- Job: one of four posts that hold the deck of a low warehouse robot above its floor plate.
- Below: the floor plate's top face is at z 0. The plate is 8 mm thick and has a 6.6 mm hole on the post's axis, countersunk from underneath.
- Above: the underside of a 4 mm steel deck ring is at z 153, with a 4.5 mm hole on the same axis, countersunk from the top.
- Beside it: the deck's side wall passes 9.5 mm from the axis, from z 107 up.
- Load: the deck and all that hangs on it weigh 7 kg, shared by four posts. Sills jolt the robot with up to 5 g in any direction.
- Dry, indoors.
- 800 a year.

Each post takes a quarter of 7 kg at 5 g, about 86 N. Sideways at the top, that bends the foot with 86 x 153 = 13 N m.

I saw it from 14 mm hexagon bar, so only the two ends need work. The flats take a spanner while the screws are tightened, which a round post wouldn't allow. The section bears the bending with about 46 MPa. Across its corners the bar is 16.2 mm, so it clears the deck's wall by 1.4 mm at any angle.

The post is 153 mm long, faced at both ends, since its length sets the deck's height. The holes in its neighbours decide the threads: M6 below and M4 above, each 10 mm deep and drilled three pitches deeper for the tap. Free-cutting steel suits the facing and tapping, and zinc plating is enough indoors.

The part in build123d (millimetres):

```python
"""Deck post."""

from build123d import *

PITCH = {3: 0.5, 4: 0.7, 5: 0.8, 6: 1.0, 8: 1.25}
DECK_TOP = 193
COVER_T = 3
RING_T = 4
COVER_Z = DECK_TOP - COVER_T
RING_Z = COVER_Z - RING_T
POST_AF = 14
POST_TAPS = 10
FLOOR_Z = 25
FLOOR_T = 8
FLOOR_TOP = FLOOR_Z + FLOOR_T
DOWN = (Align.CENTER, Align.CENTER, Align.MAX)


def drilled(d, depth):
    Cylinder(d / 2, depth, align=DOWN, mode=Mode.SUBTRACT)


def tapped(size, depth):
    """A blind thread, drilled three pitches deeper."""
    drilled(size, depth)
    drilled(size - PITCH[size], depth + 3 * PITCH[size])


def underneath(points, z=0):
    return [Pos(x, y, z) * Rot(180, 0, 0) for x, y in points]


POST_L = RING_Z - FLOOR_TOP

with BuildPart() as post:
    with BuildSketch():
        RegularPolygon(POST_AF / 2, 6, major_radius=False)
    extrude(amount=POST_L)
    with Locations(underneath([(0, 0)])):
        tapped(6, POST_TAPS)
    with Locations((0, 0, POST_L)):
        tapped(4, POST_TAPS)

result = post.part
```
